Sliding shutters on a switchgear front each run on two posts, and we need 3600 posts a year, twelve per unit.

Depths are measured from the fascia's face, whose sheet ends at 2. The shutter is 2 mm sheet lying between depths 6 and 8, with a vertical slot 8.5 wide. Its slot ends stop against the posts. A wave washer for 8 mm, 16 across and 0.5 thick, and a 6 mm E-clip, 0.7 thick, hold the sheet back from the front, so that a shutter stays where it is put; moving it takes about 10 N. The post stands on a 5 mm steel plate with its front face at depth 43, tapped M6. Moving parts start at depth 50 behind it. Dry indoor room.

At 3600 a year this is a bar-lathe part, so I choose free-cutting steel in 13 mm hexagon bar and leave the hexagon on from depth 8 to 43. It gives the spanner its grip, a broad shoulder on the plate and a face for the shutter to slide on, with no milling.

In front, an 8 mm spigot runs from depth 3 to 8 and fills the 8.5 mm slot with a little play. It ends 1 mm behind the fascia. The clip's groove is 6 mm in diameter, from 4.4 to 5.15. That leaves 0.85 mm between clip and shutter, in which the spring washer is squeezed to give the drag.

With the 0.5 mm washer that drag would be far too high. Even bent in a single curve, the softest form, it takes 4 × 206,000 × 7.6 × 0.5³ / 16³ = 190 N per mm, and a stock one stands at least 1.5 mm high, so it presses with 120 N or more. Rubbing on both faces of the sheet at two posts, with friction of 0.15, a shutter then needs over 70 N, not 10. So I ask the shutters' designer for a washer of 0.25 mm spring strip in its place, also 16 across and curved to 1.55 mm free height: 24 N per mm over 0.7 mm is 17 N, which gives the 10 N. It goes in with its ends on the sheet, either side of the slot, and its crown under the clip, which is only about 12 across. The 0.85 mm on the post suits it.

The M6 end runs to 49.5, through the plate and just short of the moving parts. A relief of 4.6 mm at its root lets the shoulder seat fully. The posts are zinc plated.

The part in build123d (millimetres):

```python
"""Guide post."""

import math
from build123d import *

PLATE_T, PLATE_Y = 5, (70, 132, 158)  # plate thickness; front faces of other plates, the first of which takes a longer post
DRIVE_Y = 43  # front face of the plate that carries this post
POST_AF = 13
SHUTTER_Y = 8
CLIP_Y = 5.15
POST_GROOVES = {y: [(6, CLIP_Y - 0.75, CLIP_Y), (4.6, y, y + 1.5)] for y in (DRIVE_Y, PLATE_Y[0])}  # diameter, from, to
ON = (Align.CENTER, Align.CENTER, Align.MIN)
CUT = Mode.SUBTRACT


def outline(*points, mode=Mode.ADD):
    area = sum(a[0] * b[1] - b[0] * a[1] for a, b in zip(points, points[1:] + points[:1]))
    Polygon(*(points if area > 0 else points[::-1]), align=None, mode=mode)


def hexagon(flats, rotation=0, mode=Mode.ADD):
    RegularPolygon(flats / 2, 6, major_radius=False, rotation=rotation, mode=mode)


def rod(d, z0, z1, at=((0, 0),), mode=Mode.ADD):
    with Locations(*[(x, y, z0) for x, y in at]):
        Cylinder(d / 2, z1 - z0, align=ON, mode=mode)


def hex_bar(flats, z0, z1, rotation=0, mode=Mode.ADD):
    with BuildSketch(Plane.XY.offset(z0)) as section:
        hexagon(flats, rotation)
    extrude(section.sketch, z1 - z0, mode=mode)


def turn(*profile, mode=Mode.ADD):
    """A profile of (radius, z) revolved about z."""
    with BuildSketch(Plane.XZ) as section:
        outline(*profile)
    revolve(section.sketch.faces(), Axis.Z, mode=mode)


def rims(builder, *heights):
    """The largest round edge at each height on the z axis."""
    rounds = builder.edges().filter_by(GeomType.CIRCLE)
    return [max((edge for edge in rounds if math.dist(tuple(edge.arc_center), (0, 0, z)) < 1e-3), key=lambda edge: edge.radius) for z in heights]


def groove(d, z0, z1):
    turn((d / 2, z0), (d, z0), (d, z1), (d / 2, z1), mode=CUT)


plate = DRIVE_Y

end = plate + PLATE_T + 1.5
with BuildPart() as post:
    rod(8, 3, SHUTTER_Y)
    hex_bar(POST_AF, SHUTTER_Y, plate)
    rod(6, plate, end)
    chamfer(rims(post, 3, end), 0.6)
    for cut in POST_GROOVES[plate]:
        groove(*cut)

result = post.part
```
